Behind a door's heated liner lie the lock, wires and electronics. When the incubator sterilises itself the liner reaches about 150 °C. This insulating piece protects what lies behind it on the lock's side. 1,500 a year.

Datum: the heating mat's back; u from the lock-side edge of the door frame's opening, v from mid-height.

- It goes in through the opening, which is 792 mm high with R60 corners on this side. The next insulation begins at u = 125.
- The door's skin is 58 mm behind the heating mat. Cables up to 10 mm thick run along it.
- A steel cup bulges into this space at u = 47, v = 0: 72 mm in diameter and 24.3 mm deep, with a collar 127 mm in diameter and 3.3 mm deep.
- The heating mat's leads come out at u = 85, v = 300.
- It is bonded to the heating mat and must keep its shape without a cover.

Loose wool would sag into the lock and press on the cables. A rigid board keeps its shape, can be glued, and bears far more than 150 °C. I rout it from alkaline earth silicate fibre board, as one slab for the full thickness. Common ceramic fibre, of alumina and silica, would bear the heat too, but is classed in the EU as a carcinogen when inhaled. Alkaline earth silicate fibre isn't so classed. Its dust still irritates skin, eyes and airways, so the board is routed under dust extraction.

The slab is 122 × 788 mm, which leaves 2 mm to the opening at its outer edge and at top and bottom. Both outer corners are R60, like the opening's, so it passes without trimming.

It could be up to 58 mm thick, but I stop at 44 mm. The remaining 14 mm along the cool skin are a channel for the cables, so none of them touches the hot side.

The cup is received by two round pockets: 76 mm in diameter and 25 mm deep, and 130 mm in diameter and 4 mm deep. Both leave 0.7 mm under the steel, so the slab lies on the heating mat and not on the cup. The wider pocket runs out through the slab's edge. A 24 mm hole lets the leads pass straight to the channel behind.

CAD program (build123d, mm):

```python
"""Lock mat. It keeps the liner's heat off lock, wires and controller; the wires run between it and the door's skin.

From the brief's datum, x = u - 320 and y = -v, so y points down. z = 0 is the face toward the skin; z = 44 lies on the heating mat.
Material: alkaline earth silicate fibre board, never alumina-silica; rout it under dust extraction.
"""

from build123d import *

KNOB_X = -273
SEAL_R = 100
LOCK_MAT_XS = (-318, -196)
DOOR_MAT_H = 788
LOCK_MAT_T = 44
CUP_POCKETS, HEATER_LEAD = [(130, 4), (76, 25)], (-235, 300)
FRAME_LAP = 40
UP = (Align.CENTER, Align.CENTER, Align.MIN)
CUT = Mode.SUBTRACT


def holes(places, d, depth=200):
    with Locations(*places):
        Cylinder(d / 2, 2 * depth, mode=CUT)


def rounds(*steps, at=(0, 0), mode=Mode.ADD):
    """Cylinders along z: (diameter, from, to)."""
    for d, z0, z1 in steps:
        with Locations((*at, z0)):
            Cylinder(d / 2, z1 - z0, align=UP, mode=mode)


def outline(points):
    """A polygon; a third number rounds that corner."""
    with BuildSketch() as sketch:
        with BuildLine():
            Polyline(*[p[:2] for p in points], close=True)
        make_face()
        for x, y, r in (p for p in points if len(p) == 3):
            fillet(sketch.vertices().sort_by_distance((x, y, 0))[0], r)
    return sketch.sketch


(outer, inner), top, corner = LOCK_MAT_XS, DOOR_MAT_H / 2, SEAL_R - FRAME_LAP
with BuildPart() as part:
    with BuildSketch():
        add(outline([(inner, -top), (inner, top), (outer, top, corner), (outer, -top, corner)]))
    extrude(amount=LOCK_MAT_T)
    rounds(*[(d, LOCK_MAT_T - deep, LOCK_MAT_T) for d, deep in CUP_POCKETS], at=(KNOB_X, 0), mode=CUT)
    holes([(HEATER_LEAD[0], -HEATER_LEAD[1])], 24)

result = part.part
```
